- One of two toothed poles on a stepper motor's rotor, with a magnet ring (32 × 8.2 × 2.5) between them. The motor makes 200 steps a turn, four for each tooth.
- The two poles must stand half a tooth apart.
- Shaft seat: 8.032 js5, non-magnetic. The core must hold on it against 1.17 Nm, and pass over bearing seats of 8.004 on its way.
- Stator: bore 34 H6, teeth at 7.2° with grooves 1.3 wide. The radial gap is to be 0.06 at its smallest.
- Room along the shaft for both poles and the magnet: 29.9 between fixed hubs, which must not be touched.
- 100,000 a year.

Four steps to a tooth and 200 steps make 50 teeth. The flux in them changes at every step, so the core is a stack of 26 stamped sheets of 0.5 mm electrical steel, 13 mm long. Two cores, the magnet and two glue lines come to 28.6, leaving 1.3 to share between the hubs.

The grooves are 1.3 wide like the stator's, and 0.8 deep with round bottoms. The teeth are then 0.83 wide, which still stamps cleanly in this sheet.

The bore is plain, 8.02, and 0.012 tight on the seat. That presses with about 140 MPa and holds some 18 Nm at a friction of 0.1. Without a keyway one stamping serves both poles, and the second is simply pressed on 3.6° round.

The outside is ground to 33.88 on the shaft, which gives the 0.06 gap.

The part in FreeCAD (millimetres):

```python
"""Rotor core. Fifty teeth; stock is what is ground from them and from the bore."""

import FreeCAD as App
import Part
from FreeCAD import Vector

BORE_D = 34
TEETH, GROOVE_W, GROOVE_DEPTH, AIR_GAP = 50, 1.3, 0.8, 0.06
ROTOR_D = BORE_D - 2 * AIR_GAP
CORE_L, CORE_BORE = 13, 8.02  # the bore passes clear over the journals
stock = 0

core = Part.makeCylinder(ROTOR_D / 2 + stock, CORE_L)
core = core.cut(Part.makeCylinder(CORE_BORE / 2 - stock, CORE_L))

# One round-bottomed groove on +x, open past the rim
bottom = ROTOR_D / 2 - GROOVE_DEPTH
x0 = bottom + GROOVE_W / 2
x1 = bottom + 2 * GROOVE_W
y = GROOVE_W / 2
profile = Part.Wire([
    Part.Arc(Vector(x0, y, 0), Vector(bottom, 0, 0), Vector(x0, -y, 0)).toShape(),
    Part.LineSegment(Vector(x0, -y, 0), Vector(x1, -y, 0)).toShape(),
    Part.LineSegment(Vector(x1, -y, 0), Vector(x1, y, 0)).toShape(),
    Part.LineSegment(Vector(x1, y, 0), Vector(x0, y, 0)).toShape(),
])
groove = Part.Face(profile).extrude(Vector(0, 0, CORE_L))

core = core.cut([
    groove.rotated(Vector(0, 0, 0), Vector(0, 0, 1), i * 360 / TEETH)
    for i in range(TEETH)
])

result = core
Part.show(result)
```
